This plate joins a robot's lamp column to its lift, 300 a year, and carries 130 N of weight and 104 N m from a push on the raised head. From the lower rail carriages' centres, 45 mm either side of the middle, the upper ones are at 64, each with four M4 threads on a 26 mm square; the lift block has M5 threads at 70 (±18), the column M6 threads in front at 120 and 204 (±22), the cable-chain ends M4 screws at 32 (±44 and ±57), an M8 × 1 sensor sits at 31 on the middle, and two buffers (±45) stop the plate at −33. The drive nut behind has 6 mm guide screws (±18) that slide from 17 down to −13, and a fixed block 54 mm wide passes 2 mm behind the plate.

Four carriages run freely only on a flat face, so I start from ground 6061-T6 tooling plate, 10 mm thick, and mill only holes, slots and outline. It is 130 by 246 mm; its lower edge lands on the buffers.

The worst section lies between upper carriages and column, across a row of four 4.5 mm holes: 112 × 10² / 6 = 1,867 mm³, so 104 N m gives 56 MPa. Yield is about 275.

The column's screws go in from behind, where a block passes at 2 mm. Their heads therefore sink into counterbores 11 mm wide and 6.2 deep, with 3.8 mm left under them.

Two slots, 6.6 mm wide, let the guide screws travel their 30 mm, so the column can be lifted off its nut. Sensor and chain ends screw into threads in the plate itself.

The model, in build123d:

```python
"""Carriage plate, drawn lying with its front face up at z = 0. y is the height above the robot's floor: the lower carriages' centres, the brief's zero, lie at y = 438."""

from build123d import *

CLEAR = {3: 3.4, 4: 4.5, 5: 5.5, 6: 6.6, 8: 9}  # ISO 273, medium
SHOULDER_SCREW = (6, 12, 9.5, 10, 4.5)  # ISO 7379 with M5: shoulder and its length, thread's length, head and its height
RAIL_X = 45
CARRIAGE_HOLES = 26
CARRIAGE_Z = (438, 502)
LIFT_W = 130
LIFT_T = 10
SLIDE_Z, COLUMN_SCREWS = (405, 651), [(x, z) for x in (22, -22) for z in (558, 642)]
NUT = (50, 26, 40)
NUT_Z = 455
NUT_SCREW_X = 18
NUT_SLOT = 6.6
HEAD_FLOAT = 30
LIFT_BLOCK_Z, LIFT_BLOCK_SCREW_Z, PINCH_TRAVEL = NUT_Z + NUT[2] / 2, 33, 6
ANCHOR_X = 88
ANCHOR_Z = (470, 690)
ANCHOR_SCREWS = [(31, 0), (44, 0)]
SENSOR = (8, 30)
HIGH = (Align.CENTER, Align.CENTER, Align.MAX)
SIDES = (1, -1)
CUT = Mode.SUBTRACT


def pair(x, y):
    return [(x, y), (-x, y)]


def grid(dx, dy, centre=(0, 0)):
    return sorted({(centre[0] + i * dx / 2, centre[1] + j * dy / 2) for i in SIDES for j in SIDES})


def plan(places, points=((0, 0),)):
    """Where the points of each place lie in the plan."""
    return [tuple((place * Pos(*p)).position)[:2] for place in places for p in points]


def drill(places, d, depth):
    """Holes in the part being built, from each place against its z."""
    with Locations(*places):
        Cylinder(d / 2, depth, align=HIGH, mode=CUT)


def pierce(*tables):
    """Round holes in the sketch being built, from tables of diameter: centres."""
    for table in tables:
        for d, centres in table.items():
            with Locations(*centres):
                Circle(d / 2, mode=CUT)


FLIP = Rot(180, 0, 0)
ANCHORS = [[Pos(s * ANCHOR_X, z) * Rot(0, 0, 90 + 90 * s) for s in SIDES] for z in ANCHOR_Z]
SLIDE_TAPS = {4: plan(ANCHORS[0], ANCHOR_SCREWS), SENSOR[0]: [(0, LIFT_BLOCK_Z - PINCH_TRAVEL)]}
SLIDE_HOLES = {CLEAR[4]: [p for s in SIDES for z in CARRIAGE_Z for p in grid(CARRIAGE_HOLES, CARRIAGE_HOLES, (s * RAIL_X, z))],
               CLEAR[5]: pair(NUT_SCREW_X, LIFT_BLOCK_Z + LIFT_BLOCK_SCREW_Z), CLEAR[6]: COLUMN_SCREWS}
NUT_SLOT_Z = (NUT_Z - HEAD_FLOAT + (NUT_SLOT - SHOULDER_SCREW[0]) / 2, NUT_Z + 1)  # centres of the ends
COUNTERBORE = (11, 6.2)

with BuildPart() as plate:
    with BuildSketch():
        with Locations((0, sum(SLIDE_Z) / 2)):
            RectangleRounded(LIFT_W, SLIDE_Z[1] - SLIDE_Z[0], 4)
        pierce(SLIDE_HOLES, SLIDE_TAPS)
        with Locations(*pair(NUT_SCREW_X, sum(NUT_SLOT_Z) / 2)):
            SlotCenterToCenter(NUT_SLOT_Z[1] - NUT_SLOT_Z[0], NUT_SLOT, rotation=90, mode=CUT)
    extrude(amount=-LIFT_T)
    drill([Pos(*p, -LIFT_T) * FLIP for p in COLUMN_SCREWS], *COUNTERBORE)

result = plate.part
```
